- Job: the threaded spout through which a drone's spray tank feeds its pumps.
- Datum: the tank's outer wall, flat here; the spout stands square to it.
- Tank: blow-moulded HDPE, 3.3 mm thick, with a 25 mm hole.
- The pump fitting's end face, 27 mm inside and 36 mm outside, stands 33.9 mm from the wall. A 31 x 2 mm O-ring lies between it and the spout, and should be pressed to 1.6 mm.
- A screwed collar draws the two together. Its half on this side has a 36 x 2 mm left-hand thread and covers the spout's last 10 mm before the O-ring.
- Flow: up to 35 litres a minute, on the suction side.
- Pesticides and fertilizer; no leak is allowed at the tank.
- 20,000 a year.

A blown wall can't hold an accurate thread, so the spout is a separate moulding. It is HDPE like the tank, because the two must fuse, and it is round so that it can be spin-welded: no glue or gasket meets the chemicals at the tank's wall.

- The foot is a flange 42 mm across and 6 mm high. It gives the weld a ring about 7 mm wide round the hole.
- The end face stands 33.9 - 1.6 = 32.3 mm from the wall, which leaves the O-ring its gap. A rim on this face, 1.6 mm high, 27 mm inside and 30.4 mm outside, holds that gap: it stops on the pump fitting. Without it, the collar could pull on past 1.6 mm and crush the ring, and nothing would centre it. The rim lies within the ring with (31 - 30.4) / 2 = 0.3 mm to spare all round.
- The last 11 mm before the rim carry the left-hand thread, 1 mm more than the collar covers. It is cut on a lathe after moulding, so that it runs true and has no parting line.
- The 27 mm bore passes 35 litres a minute at about 1 m/s, slow enough for the suction side. It leaves a 4.5 mm wall under the 36 mm thread's crests. The trade-off is the end face: the O-ring's middle, 33 mm across, runs only about 0.3 mm inside the thread's root, so the joint needs a leak test.

The part in FreeCAD (millimetres):

```python
"""Tank outlet."""

import FreeCAD as App
import Part
from FreeCAD import Vector

OUTLET_LENGTH = 69.9
PORT_D = 36
PORT_BORE = 27
TEE_ARM = 36
PORT_SEAL = 1.6


def spun(profile):
    """The solid of revolution of (radius, z) points."""
    points = [Vector(r, 0, z) for r, z in profile]
    face = Part.Face(Part.makePolygon(points + points[:1]))
    return face.revolve(Vector(0, 0, 0), Vector(0, 0, 1), 360)


OUTLET_END = OUTLET_LENGTH - TEE_ARM - PORT_SEAL
stock = 0

r, bore = PORT_D / 2, PORT_BORE / 2
rim, rim_end = bore + 1.7, OUTLET_END + PORT_SEAL  # stops on the pump fitting, and so sets the O-ring's squeeze
part = spun([(bore + 0.3, 0), (r + 3, 0), (r + 2.9, 6), (r + 3 * stock, 6), (r + stock, OUTLET_END), (rim, OUTLET_END), (rim, rim_end), (bore, rim_end)])

result = part
Part.show(result)
```
